- Keeps side knocks off two switches on a robot's rear deck: a stop button and a rotary main switch. One design serves both.
- Datum: the face that the switch's collar sits on, on the switch's axis.
- Stop button: 40 mm head, its top at 33 mm. A flat hand must be able to hit it; finger and thumb twist it free.
- Main switch: a bar 34 mm long, between 16 and 30 mm high.
- Both have a 22 mm threaded bush and clamp at most 6 mm in all. The deck is 4 mm thick there.
- The nearest neighbour on the deck begins 37 mm from the axis.
- Rain, mud and hosing; water mustn't stand round the switch.
- Yearly need: 60.

The switch itself can clamp the guard, so it needs no screws of its own. The deck uses 4 of the 6 mm that the bush can grip, which leaves 2 mm for the guard's floor. The switch's own seal reaches only the top of that floor, so sealing compound goes between guard and deck. Without it, hosed water would creep under the guard and through the bush's hole into the sealed hull.

From the floor rises a ring 54 mm across with 3 mm walls. Its 48 mm inside leaves 4 mm round the stop's head. The ring is 26 mm high from the deck, so the stop's head stands 9 mm proud and a flat hand reaches it, while a low blow from the side meets the ring.

Two gaps, each 28 mm wide and cut down to the floor, let finger and thumb in to twist. They also drain the cup.

The shape is round but for the gaps, so it is turned from aluminium 6061-T6 bar in two chuckings and the gaps are milled.

The part in build123d (millimetres):

```python
"""Switch guard. The stop's head stands 9 above it; finger and thumb reach in through two gaps, which also drain it.
z = 0 is its underside, on the deck; the switch's collar sits on the floor's top, at z = 2."""

import math
from build123d import *

GUARD_H, GUARD_FLOOR, GUARD_GAP = 26, 2, 28


def outline(points, radius=0):
    """A polygon; a third number in a point, or radius, rounds that corner."""
    corners, runs = [Vector(p[0], p[1]) for p in points], []
    for k, p in enumerate(points):
        r, here = p[2] if len(p) > 2 else radius, corners[k]
        a, b = (corners[k - 1] - here).normalized(), (corners[(k + 1) % len(points)] - here).normalized()
        half = math.acos(max(-1, min(1, a.dot(b)))) / 2
        runs.append([here + a * (r / math.tan(half)), here + (a + b).normalized() * (r / math.sin(half) - r), here + b * (r / math.tan(half))] if r and half < 1.56 else [here])
    edges = []
    for run, after in zip(runs, runs[1:] + runs[:1]):
        edges += [Edge.make_three_point_arc(*run)] if len(run) > 1 else []
        edges += [Edge.make_line(run[-1], after[0])] if (run[-1] - after[0]).length > 1e-6 else []
    return Face(Wire(edges))


def span(x0, x1, y0, y1, radius=0):
    return outline([(x0, y0), (x1, y0), (x1, y1), (x0, y1)], radius)


def oblong(w, h, radius=0, at=(0, 0)):
    return span(at[0] - w / 2, at[0] + w / 2, at[1] - h / 2, at[1] + h / 2, radius)


def pad(sketches, z0, z1, place=Location(), mode=Mode.ADD):
    faces = [place * Pos(0, 0, z0) * s for s in (sketches if isinstance(sketches, list) else [sketches])]
    extrude(faces, z1 - z0, dir=Plane(place).z_dir, mode=mode)


def pocket(sketches, z0, z1, place=Location()):
    pad(sketches, z0, z1, place, Mode.SUBTRACT)


def section(profile):
    return Plane.XZ * outline(profile)


def turn(profile, place=Location(), mode=Mode.ADD):
    """Revolves (radius, z) corners about z."""
    revolve(place * section(profile), Axis(place.position, Plane(place).z_dir), mode=mode)


with BuildPart() as guard:
    turn([(11.15, 0), (27, 0), (27, GUARD_H - 1), (26, GUARD_H), (24, GUARD_H), (24, GUARD_FLOOR), (11.15, GUARD_FLOOR)])
    pocket(oblong(60, GUARD_GAP), GUARD_FLOOR, GUARD_H)

result = guard.part
```
